This part closes the front of a geared servo motor and centres it in the customer's machine. Measure rearward from the mounting face. The machine wants a 90 mm square face, an 80 h7 pilot standing 3 mm forward, and a way through for four M8 screws on a 100 mm circle, at 45°. The gear housing's front face is at 1.5, with an 82 mm recess down to 14. There a steel ring begins, with a 62 mm bore, six M3 threads on a 68 mm circle (first one level with the axis) and a 3.2 mm dowel hole 35 mm below the axis. A bearing's outer ring starts at 18 in that bore. A 52 mm nut turns between 9 and 18. The plate holds a 32 x 75 x 10 shaft seal, which starts at -2.7. The M3 screws pull about 1 kN each. Hose-proof, IP65, at up to 100 °C. 600 a year.

The pilot must run true to the shaft, so I centre the plate on the steel ring: a 61.98 mm nose enters its 62 mm bore and stops 0.5 mm short of the bearing. The larger spigot has 0.12 mm of play in the 82 mm recess, so the two don't fight.

Only the 1.5 mm flange seats. The spigot ends at 13.7, 0.3 mm clear of ring and recess floor, so nothing needs fitting. An O-ring groove round the spigot seals radially and doesn't mind that gap.

The six screws stand in the floor of the seal's seat, with their heads sunk 3.3 mm. The seal then covers them, and they need no sealing of their own. A 55 mm bore clears the nut by 1.5 mm all round.

It is 6061 aluminium, turned on both sides from square bar, then milled and drilled. The weak place is the thin flange, which the screws bend slightly.

The model, in FreeCAD:

```python
"""Front plate."""

import math
import FreeCAD as App
import Part
from FreeCAD import Vector

FRAME, CORNER = 90, 3
SLIP = 0.04
SPIGOT_PLAY = 0.02
BREAK, LEAD_IN, WIDE_LEAD_IN = 0.3, 0.5, 1
CLEARANCE = {2.5: 2.9, 3: 3.4, 4: 4.5, 5: 5.5, 8: 9}
GLAND_W = 2.1
GLAND_DEPTH = 1.15
DOWEL_D = 3
DOWEL_IN = 5
PLATE_T = 1.5
FRONT_BEARING = (35, 62, 14)
OUTPUT_SEAL = (32, 75, 10)
SEAL_SUNK = 0.3
FRONT_BEARING_AT = 18
NOSE_GAP = 0.5
PILOT_D = 79.98
PILOT_H = 3
MOUNT_PCD = 100
MOUNT_THREAD = 8
MOUNT_MOUTH = 10.4
PLATE_SEAT, PLATE_BORE, PLATE_GLAND = 82, 55, 10
RING_AT, PLATE_RELIEF = 14, 0.3  # the plate seats by its flange alone: its spigot ends clear of the ring and of the recess's floor
PLATE_END_AT = RING_AT - PLATE_RELIEF
PLATE_SCREW_PCD = 68
PLATE_SCREWS = 6
PLATE_SCREW = (3, 8)
PLATE_HEAD_D, PLATE_HEAD_DEPTH, PLATE_DOWEL = 6.2, 3.3, (0, -35)
SEAL_AT, PLATE_NOSE_AT = SEAL_SUNK - PILOT_H, FRONT_BEARING_AT - NOSE_GAP
SEAL_FLOOR_AT = SEAL_AT + OUTPUT_SEAL[2]
PLATE_FRONT = [(PILOT_D, -PILOT_H, LEAD_IN), (PILOT_D, 0)]
PLATE_REAR = [(PLATE_SEAT - 3 * SLIP, PLATE_T), (PLATE_SEAT - 3 * SLIP, PLATE_END_AT, WIDE_LEAD_IN),
              (FRONT_BEARING[1] - SPIGOT_PLAY, PLATE_END_AT), (FRONT_BEARING[1] - SPIGOT_PLAY, PLATE_NOSE_AT, LEAD_IN)]
PLATE_INSIDE = [(PLATE_BORE, PLATE_NOSE_AT), (PLATE_BORE, SEAL_FLOOR_AT, LEAD_IN), (OUTPUT_SEAL[1], SEAL_FLOOR_AT), (OUTPUT_SEAL[1], -PILOT_H, BREAK)]


def polar(radius, angle):
    return radius * math.cos(math.radians(angle)), radius * math.sin(math.radians(angle))


def bolt_circle(pcd, count=4, start=45):
    return [polar(pcd / 2, start + 360 * k / count) for k in range(count)]


MOUNT_HOLES = bolt_circle(MOUNT_PCD)
PLATE_HOLES = bolt_circle(PLATE_SCREW_PCD, PLATE_SCREWS, 0)


def half_section(profile):
    """The half section of a turned piece, with its edges broken."""
    corners = [Vector(d / 2, 0, z) for d, z, *_ in profile]
    points = []
    for k, (corner, (_, _, *edge)) in enumerate(zip(corners, profile)):
        if edge:
            before, after = corners[k - 1], corners[(k + 1) % len(corners)]
            points.append(corner + (before - corner).normalize() * edge[0])
            points.append(corner + (after - corner).normalize() * edge[0])
        else:
            points.append(corner)
    return Part.Face(Part.makePolygon(points + [points[0]]))


def ring_section(inside, outside, width, start=0):
    return half_section([(inside, start), (outside, start), (outside, start + width), (inside, start + width)])


def gland(bore, middle):
    """The O-ring groove of a spigot that enters this bore: floor diameter, bore, width, start."""
    return bore - 2 * GLAND_DEPTH, bore, GLAND_W, middle - GLAND_W / 2


def turned(section):
    return section.revolve(Vector(0, 0, 0), Vector(0, 0, 1), 360)


def frame_section():
    a, b = FRAME / 2, FRAME / 2 - CORNER
    points = [(a, -b), (a, b), (b, a), (-b, a), (-a, b), (-a, -b), (-b, -a), (b, -a), (a, -b)]
    return Part.Face(Part.makePolygon([Vector(x, y, 0) for x, y in points]))


def plain_holes(points, diameter, start, depth):
    return [Part.makeCylinder(diameter / 2, depth, Vector(x, y, start)) for x, y in points]


plate = frame_section().extrude(Vector(0, 0, PLATE_T))
plate = plate.cut(Part.makeCylinder(PILOT_D / 2 - 1, PLATE_T + 2, Vector(0, 0, -1)))
plate = plate.fuse(turned(half_section(PLATE_FRONT + PLATE_REAR + PLATE_INSIDE))).removeSplitter()
plate = plate.cut(turned(ring_section(*gland(PLATE_SEAT, PLATE_GLAND))))

mount_r, mouth_r = CLEARANCE[MOUNT_THREAD] / 2, MOUNT_MOUTH / 2
for tool in plain_holes(MOUNT_HOLES, CLEARANCE[MOUNT_THREAD], -1, PLATE_T + 2):
    plate = plate.cut(tool)
for x, y in MOUNT_HOLES:
    plate = plate.cut(Part.makeCone(mouth_r, mount_r, mouth_r - mount_r, Vector(x, y, 0)))

holes = plain_holes(PLATE_HOLES, CLEARANCE[PLATE_SCREW[0]], SEAL_FLOOR_AT, PLATE_END_AT - SEAL_FLOOR_AT)
holes += plain_holes(PLATE_HOLES, PLATE_HEAD_D, SEAL_FLOOR_AT, PLATE_HEAD_DEPTH)
holes += plain_holes([PLATE_DOWEL], DOWEL_D, PLATE_END_AT - DOWEL_IN, DOWEL_IN)
for tool in holes:
    plate = plate.cut(tool)

result = plate.removeSplitter()
Part.show(result)
```
